An antenna arch on our survey boat has two posts and a removable crossbar. I need the piece at the top of each post that the bar is fastened to. Distances are from the boat's centreline. The post is a 30 mm square tube centred at 159 mm; it leans aft by 7.5 degrees and its top is cut level. The bar is 30 mm wide and 10 mm thick, lies level across both posts and ends at 176 mm. It is held by a hand knob whose M6 stud, 20 mm long, comes down through the bar at 137 mm. Somebody will pull up on the bar one day: count on 100 N at each end. The tube's end shouldn't stay open to rain. It sees spray and sun. 24 a year.

The stud arrives 7 mm inboard of the post's face, so the piece is a flat plate that covers the tube and reaches inward to carry a thread beside it. The stud's end then comes out in free air and can't foul the post.

After the 10 mm bar, half the stud is left. A plate of 7.94 mm uses nearly all of it as thread, about eight turns of M6, which a knob that is undone often needs in aluminium. Bending is minor, though the bar pries: a pull of 100 N at its end acts 50 mm from the plate's inboard edge and the stud only 11 mm, so the stud takes up to 455 N and the edge 355 N. The plate bends most at the thread, where 355 N at 11 mm gives about 12 MPa.

The plate is 36 mm wide, 3 mm beyond the post on either side for the weld, and runs from 126 to 176 mm, flush with the bar's end. That leaves 11 mm of metal inboard of the thread's axis. It is 5052-H32, laser-cut, tapped and tumbled, then coated after welding. Welded all round, it also closes the tube.

The part in FreeCAD (millimetres):

```python
"""Arch cap."""

import FreeCAD as App
import Part
from FreeCAD import Vector

THICK = 7.94
BOX_W = 30
RAIL_Y = 159
RAIL_OUT = RAIL_Y + BOX_W / 2
CROSSBAR_Y = RAIL_OUT + 2
CROSSBAR_KNOB_Y = 137
CAP_WIDTH = 36


def drill(shape, places, diameter):
    for x, y in places:
        shape = shape.cut(Part.makeCylinder(diameter / 2, THICK + 2, Vector(x, y, -1)))
    return shape


y_min = CROSSBAR_KNOB_Y - 11
cap = Part.makeBox(CAP_WIDTH, CROSSBAR_Y - y_min, THICK, Vector(-CAP_WIDTH / 2, y_min, 0))
corners = [
    e for e in cap.Edges
    if e.BoundBox.ZLength > THICK / 2
]
cap = cap.makeFillet(3, corners)

result = drill(cap, [(0, CROSSBAR_KNOB_Y)], 6)
Part.show(result)
```
